- Holds a load-holding valve beside a crane's lift cylinder. Distances run along the cylinder from its lower pin.
- The cylinder is 70 mm across. Its solid steel base reaches from 34 to 64 mm. Beyond that is the barrel, with a 5 mm wall and a honed bore that must stay round. A butt weld round the cylinder joins the two at 64 mm.
- The valve is a block 76 mm long, 44 mm wide and 30 mm high, of 0.85 kg, with its middle at 165 mm. A pressure transducer of 0.09 kg is screwed into its side.
- Two M6 x 40 screws pass through the valve's 30 mm height, 24 mm either side of its middle.
- The load is the weight of valve and transducer and the jolts of driving; allow five times gravity.
- Outdoors, on a painted cylinder.
- 60 a year.

Welding heat would pull the honed barrel out of round, so the bracket may be welded only to the solid base. That makes it a long tongue: a flat bar shape, 167 x 24 mm, laser-cut from 12 mm S355. It starts at 36 mm, has 20 mm on the base for its weld, and then lies along the cylinder unwelded as far as the valve's end at 203 mm. The butt weld at 64 mm runs under the bar, and its cap, up to some 2 mm high, would hold a plain bar off the cylinder. So a groove 16 mm wide and 3 mm deep is milled across the underside, from 56 to 72 mm. Paint can't reach between bar and barrel, so after priming a paintable sealant closes that gap along its edges, the groove's ends included; left open, it would rust.

The screws set the thickness. They reach 10 mm beyond the valve, so 12 mm gives them a full thread without nuts behind, where the barrel is in the way. Strength is no issue: five times the weight of valve and transducer, 0.94 kg together, is 46 N, on a 109 mm lever from the groove's near edge, where the bar is 9 mm thick, which gives about 15.5 MPa. The two M6 holes are tapped after cutting.

The part in CadQuery (millimetres):

```python
"""Valve bracket. Welded to the cylinder's solid base only, so that the honed barrel stays round.

The origin is under the valve's middle, 165 mm from the cylinder's lower pin, on the face that lies against the cylinder.
X runs along the cylinder away from that pin, Z outward to the valve.
After priming, the gap between bar and barrel is sealed along its edges.
"""

import cadquery as cq

VALVE = (76, 44, 30)
VALVE_SCREWS = [(-24, 0), (24, 0)]
VALVE_PAD_T = 12
LIFT_EYE_NECK = 34
LIFT_VALVE_Z = 165
BUTT_WELD_Z, WELD_GROOVE = 64, (16, 3)  # room for the cap of the weld between base and barrel

back = LIFT_VALVE_Z - LIFT_EYE_NECK - 2

pad = (
    cq.Workplane("XY")
    .box(back + VALVE[0] / 2, 24, VALVE_PAD_T, centered=(False, True, False))
    .translate((-back, 0, 0))
    .edges("|Z")
    .fillet(3)
)
screw_holes = cq.Workplane("XY").pushPoints(VALVE_SCREWS).circle(6 / 2).extrude(VALVE_PAD_T)
groove = (
    cq.Workplane("XY")
    .box(WELD_GROOVE[0], 30, WELD_GROOVE[1], centered=(True, True, False))
    .translate((BUTT_WELD_Z - LIFT_VALVE_Z, 0, 0))
)

result = pad.cut(screw_holes).cut(groove)
```
